- Fixed pivot on the right of a robot's elbow. The elbow turns on it, and the cables pass through it.
- Datum: the seat face on the fork, with depths measured inward along the elbow axis.
- Fork: a Ø82.15 bore through a 10.5 mm wall, six M5 threads on Ø95 that also run through it, and a Ø110 recess round the seat.
- Lip seal in the elbow: 66 x 78 x 7, from 13 to 20 deep.
- Ball bearing in the elbow: 60 x 78 x 10, from 22 to 32 deep. Its outer ring is fixed. A reducer on the far side already locates the elbow sideways.
- Cables: a bundle inside a plastic guide of Ø46.
- The joint with the fork must hold 3 kPa of air.
- Load at the bearing: about 300 N in work, 10 kN once if the elbow hits its stop.
- 300 a year.

Since the reducer fixes the elbow sideways, this pivot must let the bearing float. The journal is ground 0.02 mm under 60 mm, so the inner ring slides, and the shoulder stops 0.5 mm short of it.

All surfaces share one axis, so I turn it from C45 steel, drill it, grind the journal and the seal's land, and blacken it. The land is ground without feed, as a spiral left by the tool would leak under the lip. The cable guide sets the Ø46 bore, which leaves 7 mm of wall under the bearing. 10 kN at 16.5 mm from the fork's wall bends the Ø66 part with about 8 MPa, so strength is no concern.

The seal runs on its own Ø66 land, larger than the journal, so the journal passes through the seal without touching its lip. The Ø82 pilot has 0.15 mm of play in the fork: the bearing centres the trunnion before the six screws are tightened. An O-ring in a groove on the pilot holds the air there. The six screws lie outside it and their threads run through the fork's wall, so they are set with thread sealant. The Ø108 flange is 6 mm thick, and the bore's ends are eased for the cables.

The model, in CadQuery:

```python
"""J3 trunnion, the elbow's right pivot. The seat face on the fork is z = 0, and depths inward run to -z."""

import cadquery as cq

LEAD = 0.5  # lead-in chamfer of seats and spigots
JOURNAL_PLAY = 0.02
FLOAT = 0.5
O_GROOVE = (1.6, 2.8)  # the groove's depth and width
CLEAR = {3: 3.4, 4: 4.5, 5: 5.5, 6: 6.6, 8: 9, 10: 11}
BEARING3 = (60, 78, 10)
SEAL3R = (66, 78, 7)
FORK_IN = 57.5
J3_TRUNNION_X = 68
J3_TRUNNION_D = 82
TRUNNION3 = (108, 6, J3_TRUNNION_D, J3_TRUNNION_X - FORK_IN, SEAL3R[0], 22, BEARING3, 46)


def turned(profile):
    """A solid of revolution through (diameter, z) points."""
    points = [(d / 2, z) for d, z in profile]
    return cq.Workplane("XZ").polyline(points).close().revolve(360, (0, 0), (0, 1))


def trunnion_outlines(flange_d, flange_t, pilot_d, pilot_l, land_d, land_end, bearing, bore_d):
    end, journal, shoulder = -land_end - bearing[2], bearing[0] - JOURNAL_PLAY, FLOAT - land_end
    land = [(journal, shoulder), (land_d - 1, shoulder), (land_d, shoulder + 1), (land_d, -pilot_l)]
    outside = [(journal - 1, end), (journal, end + LEAD), *land, (pilot_d - 1, -pilot_l), (pilot_d, LEAD - pilot_l), (pilot_d, 0), (flange_d, 0), (flange_d, flange_t - LEAD), (flange_d - 1, flange_t)]
    return outside, [(bore_d + 3, end), (bore_d, end + 1.5), (bore_d, flange_t - 2), (bore_d + 4, flange_t)]


def trunnion_holes(sizes):
    return (
        cq.Workplane("XY", origin=(0, 0, sizes[1]))
        .polarArray(95 / 2, 0, 360, 6)
        .circle(CLEAR[5] / 2)
        .extrude(-sizes[1] - 1)
    )


def trunnion_groove(sizes):
    """The O-ring groove around the pilot."""
    floor_d = sizes[2] - 2 * O_GROOVE[0]
    return (
        cq.Workplane("XY", origin=(0, 0, (-sizes[3] - O_GROOVE[1]) / 2))
        .circle(floor_d / 2 + 5)
        .circle(floor_d / 2)
        .extrude(O_GROOVE[1])
    )


outside, inside = trunnion_outlines(*TRUNNION3)
result = (
    turned(outside + inside[::-1])
    .cut(trunnion_groove(TRUNNION3))
    .cut(trunnion_holes(TRUNNION3))
)
```
